An interlock shaft passes through the end wall of an outdoor breaker's box. A link outside turns it whenever a lineman moves the disconnector's lever. This part carries the shaft in the wall and gives its seal a bore. Distances count from the wall's outer face.

- Wall: 3 mm stainless, with a 30.2 mm hole.
- Shaft: 15.94 mm, zinc-coated steel, with a 13 x 2 mm O-ring 6 mm inside.
- Two plastic bushes, 16 mm bore and 18 mm outside, 5 mm deep in their seats, with flanges 24 x 1 mm. The shaft has a shoulder 6.2 mm outside and a pinned hub 22 mm inside; leave 0.2 mm of play at each.
- Room: a crank pin swings past outside, so stay within 8 mm of the wall there.
- Load: 300 N on the 285 mm lever puts about 1.3 kN into the link, which pushes across the shaft 24.5 mm outside.
- IP54 in rain; 2,000 operations, in each of which the shaft swings over a range of about 130°.
- 600 a year.

The shaft should turn on plastic and touch the metal only through its O-ring. The boss is therefore turned from stainless 304, which welds to the wall and won't rust under the seal.

Each end has an 18 mm seat for a bush. Between them runs a 16.3 mm bore. It leaves 0.18 mm round the shaft, so shaft and boss don't rub, and squeezes the 2 mm cord to 1.65 mm.

The boss is 25.8 mm long, from 20.8 mm inside the wall to 5 mm outside. With the bushes' 1 mm flanges, that gives the 0.2 mm of play at each end. It also sets the bushes well apart, which matters because the link pushes outside both of them.

That push tilts the boss with 1.3 kN × 24.5 mm = 32 N m. A flange 55 mm across and 5 mm thick spreads this over the thin wall. The 30 mm neck alone would grip it on little more than half that width.

CAD program (build123d, mm):

```python
"""Interlock boss."""

import math
from build123d import *

O = (0, 0)
END_PLAY = 0.2
BOX_Y = 430
LOCK_CAM = (76, 6)
LOCK_CAM_Y = -387
SPINDLE_D, INNER_HUB = 16, (26, 15)
WALL_BUSH, SEAL_BORE = (SPINDLE_D, 18, 6, 24, 1), 16.3  # spindles turn in two plastic bushes, and only their O-rings touch the stainless bosses
LOCK_BOSS_H = 5
CUT = Mode.SUBTRACT


def outline(*corners):
    """A face through corners (u, v), rounded where a radius follows."""
    with BuildSketch() as face:
        Polygon(*[c[:2] for c in corners], align=None)
        for radius in sorted({c[2] for c in corners if len(c) > 2}):
            spots = [c[:2] for c in corners if c[2:] == (radius,)]
            fillet([v for v in face.vertices() if any(math.dist((v.X, v.Y), s) < 1e-4 for s in spots)], radius)
    return face.sketch


def half(*corners):
    """The half section (r, z) of a round piece."""
    return Plane.XZ * outline(*corners)


def stepped(start, *steps, bore=0, edge=0.5, lead=0):
    """The half section of a shaft from z = start through steps (diameter, to z). edge chamfers both ends, or (first, last); lead the mouths of the bore."""
    rim, z = [], start
    for d, to in steps:
        rim += [(d / 2, z), (d / 2, to)]
        z = to
    (first, _), (last, _), (a, b) = rim[0], rim[-1], edge if isinstance(edge, tuple) else (edge, edge)
    rim = [(first - a, start), (first, start + a), *rim[1:-1], (last, z - b), (last - b, z)]
    return half(*dict.fromkeys([(bore / 2, start + lead), (bore / 2 + lead, start), *rim, (bore / 2 + lead, z), (bore / 2, z - lead)]))


def facing(origin, way):
    return Plane(origin, x_dir=(0, 1, 0) if way[0] else (1, 0, 0), z_dir=way)


def below(z=0):
    return facing((0, 0, z), (0, 0, -1))


def above(z):
    return Plane.XY.offset(z)


def turned(section):
    with BuildPart() as piece:
        revolve(section, Axis.Z)
    return piece.part


def bushed_boss(start, *steps, edge=0.5):
    """A boss in the wall, with a seat for a bush at each end."""
    _, seat, depth, _, _ = WALL_BUSH
    with BuildPart() as boss:
        revolve(stepped(start, *steps, bore=SEAL_BORE, edge=edge), Axis.Z)
        for end in (below(start), above(steps[-1][1])):
            with Locations(end):
                add(turned(half(O, (seat / 2 + 0.5, 0), (seat / 2, -0.5), (seat / 2, 0.5 - depth), (SEAL_BORE / 2, -1 - depth), (0, -1 - depth))), mode=CUT)
    return boss.part


LOCK_BOSS_Y = LOCK_CAM_Y - LOCK_CAM[1] - INNER_HUB[1] - END_PLAY - WALL_BUSH[4]

result = bushed_boss(-BOX_Y - LOCK_BOSS_Y, (30, 0), (55, LOCK_BOSS_H))
```
